- Seals the battery hatch in the flat steel belly of an outdoor robot that is hosed down and driven through puddles; IP65 is wanted.
- Datum: the middle of the hatch. The hatch measures 664 × 476 mm; the opening above it is 608 × 420 mm with 8 mm corners.
- Sixteen M8 screws hold the hatch: at x = ±63.6, ±190.8 and ±318 with y = ±224, and at x = ±318 with y = ±74.7. Their threads run through into the hull and get sealant.
- A steel washer, 16 mm across and 2 mm thick, sits on each screw between hatch and belly and sets the gap.
- Two posts, 24 mm across, stand on the hatch at (289, 195) and (-289, -195) and pass up through the opening.
- The hatch comes off for every battery service and goes back on the same seal.
- 100 a year.

The gap is fixed at 2 mm, so the seal has to be thicker than that and soft enough for sixteen screws to close. I use closed-cell foam 3 mm thick. It is squeezed by a third, and the washers stop it being crushed further however hard a fitter tightens.

It is one closed frame, 28 mm wide, so there are no corner joints to leak. Its outline follows the hatch and its window follows the opening, which leaves 3 mm beside each post.

The holes are 16.5 mm, so the washers sit inside the foam and not on it. Each hole leaves 5.7 mm of foam on either side, and the seal runs unbroken round both. The foam can't stop water that creeps up a screw's thread; the sealant there does, and it has to be renewed at every battery service.

Laser cutting from sheet suits 100 a year, as it needs no die. The foam must then be free of chlorine, such as plain EPDM: neoprene and PVC foams give off hydrogen chloride under the laser.

CAD program (FreeCAD, mm):

```python
"""Battery gasket."""

import FreeCAD as App
import Part
from FreeCAD import Vector

RIM_W = 28
GASKET_T = 3
BAY_L, BAY_W = 664, 476  # the hatch, which carries the battery and the electronics
BAY_SCREWS = [(i * (BAY_L - RIM_W) / 10, j * (BAY_W - RIM_W) / 6) for i in range(-5, 6, 2) for j in (-3, -1, 1, 3) if abs(i) == 5 or abs(j) == 3]
SPACER_D = 16  # a washer at each screw keeps the foam at two thirds of its thickness
BAY_PLAN = (0, BAY_L, BAY_W, BAY_SCREWS)
plan = BAY_PLAN
thickness = GASKET_T
hole = SPACER_D + 0.5
window = True


def rounded_plate(middle, length, width, radius):
    plate = Part.makeBox(length, width, thickness, Vector(middle - length / 2, -width / 2, 0))
    corners = [e for e in plate.Edges if e.BoundBox.ZLength > thickness / 2]
    return plate.makeFillet(radius, corners)


middle, length, width, screws = plan
flat = rounded_plate(middle, length, width, 3)
if window:
    flat = flat.cut(rounded_plate(middle, length - 2 * RIM_W, width - 2 * RIM_W, 8))
flat = flat.cut([Part.makeCylinder(hole / 2, thickness + 2, Vector(x, y, -1)) for x, y in screws])

result = flat
Part.show(result)
```
